Round the door opening in a checkweigher's rear wall stands a raised lip, on which the door's foam gasket seals. The lip consists of two equal halves that meet in the middle of top and bottom; this part is one half.

The datum is the wall's outside face, at the opening's centre. The opening is 330 mm wide and 970 high. With the door locked, its inside face is 21.5 from the wall. The gasket on it is 6 thick and 18 wide, and its middle runs along a rectangle of 357 × 997. The lip must squeeze the foam by 25 to 40%, evenly all round.

The wall is hosed down every day, and the joint has to reach IP65. Temperatures are 5 to 35 °C. With two halves to a machine, we need 600 a year.

The height of the lip sets the seal. At 17.7 mm it leaves 21.5 − 17.7 = 3.8 mm for foam that is 6 thick, a squeeze of 37%. It also holds water that runs down the wall away from the opening.

Each half is a strip of 304 stainless, laser-cut and bent twice to a U. Together they measure 360 × 1000 outside. The 3.04 mm edge then runs along the gasket's middle, with about 7.5 mm of foam on either side, so a door that hangs a little off centre still seals.

The halves meet on the straight runs at top and bottom. A weld there is easily ground level with the edge, whereas a step in a corner would be harder to dress and could let water past the foam. The lip stands 12 mm outside the opening's edge, which leaves room for its weld to the wall.

The part in build123d (millimetres):

```python
"""Door collar. Half of the raised lip on which the door's gasket seals"""

from itertools import pairwise
from build123d import *

Z = Vector(0, 0, 1)
SHEET = 3.04
OPENING_W = 330
OPENING_H = 970
COLLAR_W, COLLAR_H, COLLAR_DEEP = OPENING_W + 30, OPENING_H + 30, 17.7


def outline(plane, corners):
    """A closed sketch through corners (u, v) or (u, v, radius)."""
    points = [corner[:2] for corner in corners]
    if sum(a[0] * b[1] - a[1] * b[0] for a, b in pairwise(points + points[:1])) < 0:
        points.reverse()
    with BuildSketch(plane) as sketch:
        Polygon(*points, align=None)
        for u, v, *radius in corners:
            if radius:
                fillet(sketch.vertices().sort_by_distance((u, v, 0))[0], radius[0])
    return sketch.sketch


def folded(plane, points, thickness, radius=None):
    """The section of a bent sheet: the points run along one face, with the metal on their left."""
    inside = radius or thickness
    face = [Vector(point) for point in points]
    lefts = [Z.cross(b - a).normalized() for a, b in pairwise(face)]
    near, far = [points[0]], [tuple(face[0] + lefts[0] * thickness)[:2]]
    for corner, (before, after) in zip(face[1:], pairwise(lefts)):
        opposite = corner + (before + after) * (thickness / (1 + before.dot(after)))
        turns_left = before.cross(after).Z > 0
        near.append((corner.X, corner.Y, inside + thickness * turns_left))
        far.append((opposite.X, opposite.Y, inside + thickness * (not turns_left)))
    return outline(plane, [*near, points[-1], tuple(face[-1] + lefts[-1] * thickness)[:2], *reversed(far)])


y, z = COLLAR_W / 2, COLLAR_H / 2
with BuildPart() as collar:
    extrude(folded(Plane.YZ, [(0, -z), (y, -z), (y, z), (0, z)], SHEET), COLLAR_DEEP)

result = collar.part
```
